An empty server slide is often pushed shut by hand, and its moving member, about 0.25 kg, would then strike steel. This part softens that end stop.

Datum: the front face of the stop blade; heights from the server's side, in mm.

- Blade: 1.2 thick, 23.4 wide, hanging from height 8.6 down to 2. Barbs stand out 0.4 on each side, with shoulders at height 6.5, and taper to nothing at the tip.
- The moving member's end is 23.9 wide, lies between heights 0 and 6.5, and must come to rest 6 in front of the datum.
- A ball cage that has crept back should also be pushed forward here; its floor lies at heights 6.6 to 8.6.
- Room: 28 wide, heights 0 to 8.7; above that the channel's corners narrow it, to 24.4 at height 9.8.
- Raceway grease reaches it.
- It goes on by hand, with no fastener and no glue. 100,000 a year.

Rubber can be both the cushion and its own fastening. NBR is chosen because it stands grease.

It is a cap, 27 mm wide and 8 mm high, that stretches over the blade from below. Its slot copies the blade with its barbs, so the rubber closes above their shoulders and stays on. The walls beside the barbs are 1.4 mm thick, enough to mould, and thin enough to stretch over 0.4 mm a side. The same stretch lets the moulding strip off the blade that forms the slot.

In front of the steel lies a solid pad of 6 mm, which sets where the moving member rests. At 1 m/s the member brings 0.5 × 0.25 × 1² = 0.13 J, little for a pad of this size. Behind the steel a 2 mm wall closes the cap.

It reaches from height 0.3 to 8.3. That covers all but the lowest 0.3 mm of the member's end and meets the cage's floor as well.

The part in FreeCAD (millimetres):

```python
"""Bumper. A rubber cap that is stretched over the barbs of the end stop; from its front face."""

import FreeCAD as App
import Part
from FreeCAD import Vector

SLIDE_H = 11
MEMBER_T = 1.2
TAB_R = 1.2
END_STOP_W, END_STOP_Z, BARB_W, BARB_L = 23.4, 2, 0.4, 4.5  # wide enough to stand behind the sides of the moving member's end
BUMPER_W, BUMPER_PAD, BUMPER_WALL, BUMPER_Z, BUMPER_TOP = 27, 6, 2, 0.3, 8.3
BLADE_Z = SLIDE_H - MEMBER_T - TAB_R
END_STOP_H = BLADE_Z - END_STOP_Z
END_BLADE = [(END_STOP_W / 2, 0), (END_STOP_W / 2, BARB_L - END_STOP_H), (END_STOP_W / 2 + BARB_W, BARB_L - END_STOP_H), (END_STOP_W / 2, -END_STOP_H)]


def mirrored(half):
    """The corners of an outline that is symmetric in x."""
    return [*half, *[(-x, y) for x, y in half[::-1]]]


corners = [Vector(x, BUMPER_PAD, BLADE_Z + z) for x, z in mirrored(END_BLADE)]
blade = Part.Face(Part.makePolygon(corners + corners[:1])).extrude(Vector(0, MEMBER_T, 0))

bumper = Part.makeBox(
    BUMPER_W,
    BUMPER_PAD + MEMBER_T + BUMPER_WALL,
    BUMPER_TOP - BUMPER_Z,
    Vector(-BUMPER_W / 2, 0, BUMPER_Z),
)
upright = [e for e in bumper.Edges if abs(e.tangentAt(e.FirstParameter).z) > 0.99]
bumper = bumper.makeFillet(0.5, upright).cut(blade)

result = bumper
Part.show(result)
```
